We need a carrier that holds a planetary gearbox on a housing and lets it slide square to a rack, by about 1 mm, to set the backlash before it is clamped. From the gearbox's axis, with y pointing away from the rack, the gearbox brings an 81 mm square flange, a 60 mm pilot 11 mm long and four 6.6 mm holes on a 100 mm circle at 45 degrees, and a 57 mm pinion on its shaft passes through; the housing below has a 60 mm bore and M8 threads at x = ±53.5, y = -32 and 18 when the teeth mesh. The teeth push with 810 N along x and 313 N along y, three times that at the servo's peak, and we build 300 a year.

The plate must centre the gearbox exactly, yet move as a whole. It is milled from 6061-T6, 124 x 82 x 12 mm, and anodised. The 60 mm pilot bore is finished in the same set-up as the flange's seat, so the two are square.

At 12 mm it is 1 mm thicker than the pilot is long, so the pilot never catches in the housing's bore as the plate slides. Flange screws get M6 threads right through.

Four slots, 25 x 8.4 mm, run along y and allow 1.5 mm of movement away from the rack. Their narrow width leaves a 13 mm screw head a good seat without a washer. At 10 N m each M8 clamps with about 10 / (0.2 × 0.008) = 6.3 kN; four of them at a friction of 0.15 hold 3.8 kN. That is more than the peak push of about 2.6 kN.

The model, in CadQuery:

```python
"""Gearbox plate."""

import cadquery as cq

EDGE = 0.5  # chamfer on the plates' edges
LEAD_IN = 0.5
ADJUSTER_L = 124
ADJUSTER_W = 82
ADJUSTER_T = 12
ADJUSTER_CORNER = 1
SLOTS = (107, 50)
SLOT_L = 25
SLOT_W = 8.4  # ISO 273 fine, which leaves the bare heads a wide seat
FLANGE_SCREW = (6, 20)
FLANGE_CIRCLE = 100
PILOT = (60, 11)


def turned(outline):
    """A solid of revolution about z, from (radius, height) corners."""
    return cq.Workplane("XZ").polyline(outline).close().revolve(360, (0, 0, 0), (0, 1, 0))


def fitted_bore(d, deep):
    """A through bore with a lead-in at each mouth."""
    r = d / 2
    return turned([(0, 0), (r + LEAD_IN, 0), (r, -LEAD_IN), (r, LEAD_IN - deep), (r + LEAD_IN, -deep), (0, -deep)])


plate = (
    cq.Workplane("XY")
    .box(ADJUSTER_L, ADJUSTER_W, ADJUSTER_T, centered=(True, True, False))
    .edges("|Z")
    .chamfer(ADJUSTER_CORNER)
    .faces("<Z or >Z")
    .edges()
    .chamfer(EDGE)
    .cut(fitted_bore(PILOT[0], ADJUSTER_T).translate((0, 0, ADJUSTER_T)))
    .faces(">Z")
    .workplane(origin=(0, 0, ADJUSTER_T))
    .polarArray(FLANGE_CIRCLE / 2, 45, 360, 4)
    .hole(FLANGE_SCREW[0])
)

# the slots set the mesh
slots = (
    cq.Workplane("XY")
    .rarray(*SLOTS, 2, 2)
    .slot2D(SLOT_L, SLOT_W, 90)
    .extrude(ADJUSTER_T)
)

result = plate.cut(slots)
```
